Power units sit on one level above a robot's battery. Datum: robot centre, y to the rear, mm.
- Supports: M5 posts at (±160, 100), (±108, 188).
- Inverter, giving off about 20 W: M4 at (−68 ±74, 62 ±30).
- Control board: M3 at (100 ±72, 62 ±24), (100 ±24, 62 ±24).
- Standby battery: M4 at (194, 82 ±59). Relay: M4 at (−18, 168 ±23.8).
- Eight small units, M4 at y ±24 about (−70, 168), (−168, 138), (25, 168), (68, 168), (−135, 138), (−175, 55), (135, 138), (165, 138).
- Earth stud, 4 mm, at (−92, 118).
- 14 mm posts pass at (±112, 140).
- Leads rise at y 120, x −50 to 65.
- Room: x ±235, y 10 to 208, within a round shell of 263.5 inside radius about the centre. Two earth leads rise at (−205, 113).
- Units weigh 1.7 kg; screws go in from above.
- 200 a year.

Heat and threads settle this piece. Everything is screwed down from above with a battery underneath, so nuts below would be out of reach. A 5 mm plate takes the M4 threads directly, with 1.25 diameters of engagement.

Aluminium 5052 spreads the inverter's 20 W over the whole plate and is left bare. It weighs about 0.9 kg, where steel of the same thickness would weigh nearly three times that.

The plate is laser cut, then drilled and tapped in a jig. Its outline runs from x −195 to 209 and y 14 to 205, with the rear corners cut off, where nothing stands, to clear the round shell by over 6 mm; left square, they would strike it. A 150 × 18 mm slot at y 120 passes the leads, and its 8 mm corners suit a rubber edge trim. The two posts pass through 18 mm holes with 2 mm all round, so the plate locates only on its own four supports.

CAD program (OpenSCAD, mm):

```openscad
// Tray.

$fn = 96;

CLEAR_5 = 5.5;  // clearance hole for an M5 thread
STUD_HOLE = 4;
BAR = 5;
eps = 0.1;

function pair(x, y) = [[-x, y], [x, y]];
function four(x, y) = concat(pair(x, -y), pair(x, y));
function about(centre, points) = [for (p = points) centre + p];

POSTS = pair(112, 140);
POST_CLEAR = 18;
TRAY_POSTS = concat(pair(160, 100), pair(108, 188));
TRAY_CORNERS = [[209, 14, 6], [209, 151, 10], [140, 205, 10], [-140, 205, 10], [-195, 165, 10], [-195, 14, 6]];  // x, y, radius
TRAY_SLOT_Y = 120;
TRAY_SLOT = [150, 18, 8];  // length, width, corner radius
INVERTER_AT = [-68, 62];
INVERTER_HOLES = four(74, 30);
CONTACTORS_AT = [[-70, 168], [-168, 138]];  // a contactor for the drives, and one for the lamps
RELAY_AT = [-18, 168];
FUSE_AT = [25, 168];
BLOCK_AT = [68, 168];
LAMP_FUSE_AT = [-135, 138];
LAMP_SENSOR_AT = [-175, 55];
DIODES_AT = [[135, 138], [165, 138]];  // a diode for the dock, and one for the socket
EAR_HOLES = [[0, -24], [0, 24]];
RESERVE_AT = [194, 82];  // the battery that frees the brakes
RESERVE_HOLES = [[0, -59], [0, 59]];
BOARD_AT = [100, 62];
BOARD_HOLES = concat(four(72, 24), four(24, 24));
EARTH_AT = [-92, 118];

function xy(corner) = [corner[0], corner[1]];
function unit(v) = v / norm(v);

// Centre of the circle that touches both edges at a corner.
function bend(before, corner, after) =
    let (
        back = unit(xy(before) - xy(corner)),
        on = unit(xy(after) - xy(corner)),
        half = acos(back * on) / 2
    )
    xy(corner) + unit(back + on) * corner[2] / sin(half);

// A convex outline from corners [x, y, radius].
module rounded(corners) {
    n = len(corners);
    hull()
        for (i = [0 : n - 1])
            translate(bend(corners[(i + n - 1) % n], corners[i], corners[(i + 1) % n]))
                circle(r = corners[i][2]);
}

// Round holes through the tray.
module holes(points, d) {
    for (p = points)
        translate([p[0], p[1], -eps])
            cylinder(d = d, h = BAR + 2 * eps);
}

module slot(size) {
    r = size[2];
    translate([0, 0, -eps])
        linear_extrude(BAR + 2 * eps)
            offset(r = r)
                square([size[0] - 2 * r, size[1] - 2 * r], center = true);
}

EARS_AT = concat(CONTACTORS_AT, [FUSE_AT, BLOCK_AT, LAMP_FUSE_AT, LAMP_SENSOR_AT], DIODES_AT);
TRAY_SCREWS = concat(
    about(INVERTER_AT, INVERTER_HOLES),
    about(RESERVE_AT, RESERVE_HOLES),
    [for (at = EARS_AT, ear = EAR_HOLES) at + ear]
);
RELAY_SCREWS = about(RELAY_AT, [[0, -23.8], [0, 23.8]]);

difference() {
    linear_extrude(BAR)
        rounded(TRAY_CORNERS);
    translate([0, TRAY_SLOT_Y, 0])
        slot(TRAY_SLOT);
    holes(POSTS, POST_CLEAR);
    holes(TRAY_POSTS, CLEAR_5);
    holes([EARTH_AT], STUD_HOLE);
    holes(concat(TRAY_SCREWS, RELAY_SCREWS), 4);  // tapped
    holes(about(BOARD_AT, BOARD_HOLES), 3);  // tapped
}
```
